Under a washing drone, 150 a year, a 6 kg battery (145 mm wide, x −85 to 145 from the centre, x aft) rests on two 4 mm slides, on a carrier that spans two crossbars with M4 screws at x ±148, y ±45. From its underside hang a valve bracket, by M4 screws from below at x 31.5 and 132.5, y ±17, which brings in 200 N from a hose 212 mm aft, and a spray lance's mount at x −126 and −56, y ±27; the valve's own screws, at x 90 and 107, y ±11, are driven from above. A battery stop takes M4 at x −99, y ±46, and a radar needs an upright face at x −171 with M3 screws at y −56 and −26, 31 mm below the carrier, all in constant spray.

One folded sheet can join all these neighbours. 5052 bends without cracking and resists water; 2.66 mm is bent round a 2.8 mm radius.

The tray is 330 mm long, so it covers both crossbars, and 152 mm wide inside, which leaves 3.5 mm beside the battery. Rims fold up to 16 mm. They guide the battery and stiffen the span: the two rims alone have 1800 mm⁴, against 240 mm⁴ for the flat floor. At the front a 46 mm wide tab folds down for the radar.

Eight 5.4 mm holes take M4 clinch nuts pressed in from above, so hanging loads pull them into the sheet, and the slides lift the battery over them. The hose pulls on the bracket's rear screws with 200 × 180.5 / 101 = 357 N, and these lie only 16 mm from the rear crossbar. A 54 x 64 mm window gives a driver access to the valve's screws. A second one, 44 x 64 mm, saves 20 g.

The part in build123d (millimetres):

```python
"""Battery tray, in its place on the drone: x aft and y to the right from the centre, z up from the ground. The floor's underside lies at z = 333.94."""

import math
from build123d import *

CLEAR = {3: 3.4, 4: 4.5, 5: 5.1}  # clearance holes, by screw size
SIDES = (1, -1)
RAIL_Z = 491
RAIL_H = 15.875
LEG_TOP = RAIL_Z - RAIL_H / 2
LEG_XY = 133
KNEE_Z = 385
LEG_SPLAY = 31.5
LEG_END = 172
END_GAP = 1
FOOT_D = 30
SKID_Z = FOOT_D / 2
SKID_Y = LEG_XY + (KNEE_Z - SKID_Z) * math.tan(math.radians(LEG_SPLAY)) / math.sqrt(2)
CLAMP_W = 14
CLAMP_BOLT = 23
CROSSBAR_WALL = 2.5
CROSSBAR_D = 15.875
CROSSBAR_Z = 326
BATTERY = (230, 145, 92)
BATTERY_X = 30
BATTERY_FRONT, BATTERY_REAR = (BATTERY_X + s * BATTERY[0] / 2 for s in (-1, 1))
STOP_SCREW = (14, 46)
TRAY_T, TRAY_R, TRAY_L, TRAY_W, TRAY_RIM, TRAY_BOLT_Y = 2.66, 2.8, 330, 152, 16, 45
TRAY_Z = CROSSBAR_Z + CROSSBAR_D / 2
TRAY_WINDOWS = [(-18, 44), (85, 54)]  # middle and length
RADAR_Y = -41
RADAR_Z = 314
RADAR_X = -171
RADAR_SCREW = (15, -11)
CHEEK_SCREW_X = (-126, -56)
CHEEK_SCREW_Y = 27
HANGER_X = (44, 120)
HANGER_SCREW = (12.5, 17)
CLINCH = {4: (5.4, 7.9), 5: (6.4, 8.7)}  # shank and body


def aim(point, z, x=None):
    """The place at a point whose z axis points that way."""
    return Plane(origin=point, x_dir=x, z_dir=z).location


def outline(corners):
    """A sketch through corners (x, y) or (x, y, radius)."""
    if sum(a[0] * b[1] - a[1] * b[0] for a, b in zip(corners, [*corners[1:], corners[0]])) < 0:
        corners = corners[::-1]
    with BuildSketch() as flat:
        Polygon(*[c[:2] for c in corners], align=None)
        for x, y, radius in (c for c in corners if len(c) > 2):
            fillet(flat.vertices().sort_by_distance((x, y, 0))[0], radius)
    return flat.sketch


def mirrored(half):
    """Corners of the +x half, completed about the y axis."""
    return [*half, *((-c[0], *c[1:]) for c in half[::-1])]


def folded(middle, thickness, radius):
    """The section of a sheet that is bent at right angles along its middle line."""
    points = [Vector(p) for p in middle]
    ways = [(b - a).normalized() for a, b in zip(points, points[1:])]
    faces = []
    for side in SIDES:
        faces.append([])
        for p, a, b in zip(points, [None, *ways], [*ways, None]):
            q = p + sum((Vector(-w.Y, w.X) for w in (a, b) if w), Vector()) * (side * thickness / 2)
            faces[-1].append((q.X, q.Y, radius + thickness * (a.cross(b).Z * side < 0)) if a and b else (q.X, q.Y))
    return outline(faces[0] + faces[1][::-1])


X = Vector(1, 0, 0)
Y = Vector(0, 1, 0)


def leg_corners(hand):
    """A rear leg, right (1) or left (-1); turned half round it is the opposite front leg."""
    return [*(Vector(LEG_XY, hand * LEG_XY, z) for z in (LEG_TOP - END_GAP, KNEE_Z)), *(Vector(x, hand * SKID_Y, SKID_Z) for x in (SKID_Y, LEG_END))]


def lower_clamp(hand):
    """On the slant of a rear leg, its lug toward the other leg, so high that the crossbar lies at CROSSBAR_Z."""
    _, knee, heel, _ = leg_corners(hand)
    slant = (heel - knee).normalized()
    ears = (Y * -hand + slant * (hand * slant.Y)).normalized()
    face = Vector(slant.Z, 0, -slant.X).normalized()
    bar = knee + ears * CLAMP_BOLT + face * (CLAMP_W / 2 + CROSSBAR_WALL)
    return aim(knee + slant * ((CROSSBAR_Z - bar.Z) / slant.Z), ears.cross(face), ears)


CROSSBAR_X, CROSSBAR_HOLE, _ = (lower_clamp(1) * Pos(CLAMP_BOLT, CLAMP_W / 2 + CROSSBAR_WALL, 0)).position
HANGER_SCREWS = [(x + way * HANGER_SCREW[0], s * HANGER_SCREW[1]) for x, way in zip(HANGER_X, (-1, 1)) for s in SIDES]
CHEEK_SCREWS = [(x, s * CHEEK_SCREW_Y) for s in SIDES for x in CHEEK_SCREW_X]
TRAY_BOLTS = [(t * CROSSBAR_X, s * TRAY_BOLT_Y) for t in SIDES for s in SIDES]
STOP_SCREWS = [(BATTERY_FRONT - STOP_SCREW[0], s * STOP_SCREW[1]) for s in SIDES]
RADAR_SCREWS = [(RADAR_X + TRAY_T, RADAR_Y + s * RADAR_SCREW[0], RADAR_Z + RADAR_SCREW[1]) for s in SIDES]
TRAY_MID = TRAY_Z + TRAY_T / 2
TAB_W = 46
TAB_Z = 295

side = (TRAY_W + TRAY_T) / 2
with BuildPart() as part:
    extrude(Plane.YZ * folded(mirrored([(side, TRAY_Z + TRAY_RIM), (side, TRAY_MID)]), TRAY_T, TRAY_R), amount=TRAY_L / 2, both=True)
    tab = folded([(-TRAY_L / 2, TRAY_MID), (RADAR_X + TRAY_T / 2, TRAY_MID), (RADAR_X + TRAY_T / 2, TAB_Z)], TRAY_T, TRAY_R)
    extrude(Plane.XZ.offset(-RADAR_Y) * tab, amount=TAB_W / 2, both=True)
    with BuildSketch(Plane.XY.offset(TRAY_Z)):
        for x, length in TRAY_WINDOWS:
            with Locations((x, 0)):
                RectangleRounded(length, 64, 10)
        with Locations(HANGER_SCREWS + CHEEK_SCREWS):
            Circle(CLINCH[4][0] / 2)
        with Locations(TRAY_BOLTS + STOP_SCREWS):
            Circle(CLEAR[4] / 2)
    extrude(amount=TRAY_T, mode=Mode.SUBTRACT)
    with Locations([aim(p, X) for p in RADAR_SCREWS]):
        Cylinder(CLEAR[3] / 2, 2 * TRAY_T, mode=Mode.SUBTRACT)

result = part.part
```
